We need an air-tight joiner between two thin-walled elastomer bellows, 160,000 a year. It sits inside a clip on the back of a finger, in a glove driven by air.

Measure everything from the middle of the clip; both ends are alike. The clip's outer faces are at 8 mm, its end walls are 1.3 mm thick, and each has a 7.2 mm round seat. A bellows' neck comes in through each seat and ends 3.8 mm from the middle. The neck is 6.1 mm inside with a 0.45 mm wall (modulus 60 MPa). It has a hollow bead, 7.1 mm inside, centred at 5.6 mm.

Beyond the clip the folds are 9.1 mm inside at their roots. They tend to bow sideways under pressure, and this part should steady them. An identical joiner may enter a bellows from its far end, with as little as 22 mm between the clips.

Pressure runs from -0.8 to 1.5 bar. Air must pass both ways.

The seal comes from stretching the neck. A 6.5 mm land widens the 6.1 mm bore by 0.4 mm, which presses with about 60 x (0.4/6.55) x (0.45/3.3) = 0.5 MPa, against 0.15 MPa of air. A 7.5 mm rib fills the bead. Being wider than the 7.2 mm seat, it locks the neck behind the clip's wall. An 8 mm collar stops each neck 0.1 mm past its end.

Each nose reaches 10.5 mm into the folds and tapers to 5.5 mm. Two noses take up 21 of the 22 mm between clips; longer ones would soon meet. At the tip there is 1.8 mm of play all round.

The piece is moulded in PP between split halves. A slide at each end forms the nose and the land, so no parting line crosses the seal. The bore is 2.6 mm in the middle and widens by 0.6° a side toward both ends, to release the cores.

The part in CadQuery (millimetres):

```python
"""Nipple. Joins two bellows inside a link clip."""

import math
import cadquery as cq

DRAFT = 0.6
END_GAP = 0.2
BELLOWS_WALL = 0.45
NECK_D, NECK_LENGTH, BEAD_D, BEAD_LENGTH, BEAD_FLANK = 7, 4.2, 8, 2, 0.5  # a neck passes its clip's wall, and its bead lies behind it
LINK_LENGTH = 16
SHORT_LENGTH = 10  # the clip on the little finger's middle phalanx, which is 20 long
CLIP_WALL = 1.3
AIR_BORE = 2.6
NECK_STRETCH, COLLAR_LENGTH, COLLAR_PLAY = 0.4, 1.4, 0.1  # a nipple widens the neck by 6%, and stops on its collar
GUIDE_D, GUIDES = 5.5, {LINK_LENGTH: 10.5, SHORT_LENGTH: 6.5}  # by its clip: how far its nose reaches into the folds, to keep them from kicking out


def neck_line(inside):
    """A bellows' neck, as (radius, y) from the face of its clip, from its open end to its shoulder."""
    wall, bead = BELLOWS_WALL * inside, -CLIP_WALL - COLLAR_PLAY
    neck, crest, shift = NECK_D / 2 - wall, BEAD_D / 2 - wall, wall * math.tan(math.pi / 8)
    rear, front = bead - BEAD_LENGTH + shift, bead - shift
    return [(neck, -NECK_LENGTH), (neck, rear), (crest, rear + BEAD_FLANK), (crest, front - BEAD_FLANK), (neck, front), (neck, END_GAP + wall)]


def nipple_side(clip=LINK_LENGTH):
    """One half, as (radius, y) from the middle outward: a collar, a rib that fills the neck's bead and locks it behind the clip's wall, the sealing land, and the guide."""
    seat = [(r + NECK_STRETCH / 2, clip / 2 + y) for r, y in neck_line(inside=True)[1:]]
    shank, stop, nose = seat[0][0], clip / 2 - NECK_LENGTH - COLLAR_PLAY, clip / 2 + GUIDES[clip]
    collar = [(shank, stop - COLLAR_LENGTH), (BEAD_D / 2, stop - COLLAR_LENGTH + BEAD_FLANK), (BEAD_D / 2, stop), (shank, stop)]
    return [*[(r, y) for r, y in collar if y > 0], *seat, (GUIDE_D / 2, nose), (0, nose)]


def air_way(diameter, start, end):
    """A cored bore along y that widens toward its mouth at end."""
    mouth = diameter / 2 + (end - start) * math.tan(math.radians(DRAFT))
    return (
        cq.Workplane("XY")
        .polyline([(0, start), (diameter / 2, start), (mouth, end), (0, end)])
        .close()
        .revolve(360, (0, 0, 0), (0, 1, 0))
    )


def guide_core(clip=LINK_LENGTH):
    return air_way(AIR_BORE, 0, clip / 2 + GUIDES[clip])


clip = LINK_LENGTH

side = nipple_side(clip)
core = guide_core(clip)
nipple = (
    cq.Workplane("XY")
    .polyline([*side, *[(r, -y) for r, y in reversed(side)]])
    .close()
    .revolve(360, (0, 0, 0), (0, 1, 0))
    .cut(core)
    .cut(core.mirror("XZ"))
)

result = nipple
```
